Inside a sealed camera housing, this part holds the zoom camera and small electronics, so that all can be wired on the bench and slid in from one end. Datum: housing floor, on the centreline; y forward.

- Housing: four M5 screws come up through the floor at x ±39, y −38 and 22. Nobody can reach in to hold a nut.
- Lengthwise ribs leave 103 mm of width near the floor. Two more begin 60 mm above it.
- Camera: 56 × 128 × 66 mm, 480 g, centred at y 70, with M3 threads underneath on 36 × 70 mm. Its lens is 34 mm above its base and must be 37 mm above the floor.
- Two modules with M4 holes 80 mm apart, their sockets facing the rear near y −70, and one 40 mm fan with holes on 32 mm.
- Dry, up to 60 °C.
- 300 a year.

The lens height decides the sheet: the camera's 34 mm plus 3 mm of floor gives 37 mm. So the sled is 3 mm 5052, laser cut and bent once into an L.

The floor is 98 mm wide, 2.5 mm clear of the ribs on each side, and runs from y −70 to 120. It lies flat on the housing, so the camera's M3 screws are countersunk from below. The four 6.4 mm holes take self-clinching M5 nuts, which stay put when the screws come up from outside.

The upright wall at the rear is 58 mm high and passes under the upper ribs. Both modules go on its rear face, at 20 and 46 mm above the floor, where their sockets can be reached once the housing's lid is off. They are nutted onto self-clinching M4 studs, pressed into four 4 mm holes from the front. The fan sits on the front face, on standoffs in four 4.2 mm holes that the modules cover. The aluminium also spreads the camera's heat into the housing's floor.

CAD program (build123d, mm):

```python
"""Camera sled."""

import math
from build123d import *

CLEAR = {2: 2.4, 3: 3.4, 4: 4.5, 5: 5.5, 6: 6.6, 8: 9}
CLINCH = {4: (5.4, 7.9, 2), 5: (6.4, 8.7, 2), 6: (8.7, 11, 4)}  # hole, body and height of a self-clinching nut
SHEET = 3
SHEET_R = 4
CAMERA_FAN = (40, 10, 32)
EAR = 10
CAMERA_SCREWS = (78, 60)
CAMERA_SCREW_Y = -8
SLED = (98, 190)
SLED_Y = 25
ZOOM_Y = 70
ZOOM_SCREWS = (36, 70)
ZOOM_SINK = 3.4
DOWN = (Align.CENTER, Align.CENTER, Align.MAX)
FLIP = Rot(180, 0, 0)
SIDES = (-1, 1)
QUARTERS = [(a, b) for b in SIDES for a in SIDES]


def outline(points):
    """A face through (x, y) corners. A third number rounds that corner; a negative one bevels it."""
    corners, runs, edges = [Vector(*p[:2]) for p in points], [], []
    for k, (point, at) in enumerate(zip(points, corners)):
        back, on = (corners[k - 1] - at).normalized(), (corners[(k + 1) % len(corners)] - at).normalized()
        size, half = (*point, 0)[2], math.radians(back.get_angle(on)) / 2
        cut = size / math.tan(half) if size > 0 else -size
        crown = at + (back + on).normalized() * (size / math.sin(half) - size) if size > 0 else None
        runs.append((at + back * cut, crown, at + on * cut))
    for k, (start, crown, end) in enumerate(runs):
        if (start - runs[k - 1][2]).length > 1e-6:
            edges.append(Edge.make_line(runs[k - 1][2], start))
        if (end - start).length > 1e-6:
            edges.append(Edge.make_line(start, end) if crown is None else Edge.make_three_point_arc(start, crown, end))
    face = Face(Wire(edges))
    return face if face.normal_at().Z > 0 else -face


def bent(points, thickness, radius):
    """The section of a bent sheet that lies to the left of a line. A third number is that bend's own inside radius."""
    line, near, far = [Vector(*p[:2]) for p in points], [], []
    lefts = [Vector(0, 0, 1).cross(b - a).normalized() for a, b in zip(line, line[1:])]
    for point, at, a, b in zip(points, line, [lefts[0], *lefts], [*lefts, lefts[-1]]):
        across, turn, r = at + (a + b) * (thickness / (1 + a.dot(b))), a.cross(b).Z, (*point, radius)[2]
        radii = (0, 0) if abs(turn) < 1e-9 else (r + thickness, r) if turn > 0 else (r, r + thickness)
        near.append((at.X, at.Y, radii[0]))
        far.append((across.X, across.Y, radii[1]))
    return outline(near + far[::-1])


def grid(across, along, x=0, y=0):
    """The four corners of a hole pattern."""
    return [(x + a * across / 2, y + b * along / 2) for a, b in QUARTERS]


def spots(points, z=0, face=Location()):
    """A place at each point, at height z over a face."""
    return [face * Pos(x, y, z) for x, y in points]


def under(points, z=0, face=Location()):
    """The same places, looking down."""
    return [place * FLIP for place in spots(points, z, face)]


def drill(places, diameter, depth):
    with Locations(*places):
        Cylinder(diameter / 2, depth, align=DOWN, mode=Mode.SUBTRACT)


def ear_holes(size):
    return [(side * (size[0] + EAR) / 2, 0) for side in SIDES]


def unit_holes(places):
    """Where the studs of boxed units stand, from (place, size) pairs."""
    return [spot for place, size in places for spot in spots(ear_holes(size), 0, place)]


CAMERA_HOLES = grid(*CAMERA_SCREWS, y=CAMERA_SCREW_Y)
ZOOM_HOLES = grid(*ZOOM_SCREWS, y=ZOOM_Y)
SLED_BACK = SLED_Y - SLED[1] / 2
SLED_WALL = Location(Plane((0, SLED_BACK, 33), x_dir=(1, 0, 0), z_dir=(0, -1, 0)))
CAMERA_FAN_HOLES, STANDOFF = grid(CAMERA_FAN[2], CAMERA_FAN[2]), (4.2, 12)
TERMINALS, CAMERA_SWITCH = (70, 22, 14, 8, 0), (70, 22, 14, 4, 0)  # their sockets face the rear lid, 50 inside it
WALL_UNITS = [(SLED_WALL * Pos(0, -13), TERMINALS), (SLED_WALL * Pos(0, 13), CAMERA_SWITCH)]

with BuildPart() as sled:
    extrude(Plane.YZ * bent([(SLED_BACK, 58), (SLED_BACK, 0), (SLED_BACK + SLED[1], 0)], SHEET, SHEET_R), SLED[0] / 2, both=True)
    drill(spots(CAMERA_HOLES, SHEET), CLINCH[5][0], SHEET)
    drill(unit_holes(WALL_UNITS), 4, SHEET)
    with Locations(*under(ZOOM_HOLES)):
        CounterSinkHole(CLEAR[3] / 2, ZOOM_SINK, SHEET, 90)
    drill(spots(CAMERA_FAN_HOLES, 0, SLED_WALL), STANDOFF[0], SHEET)

result = sled.part
```
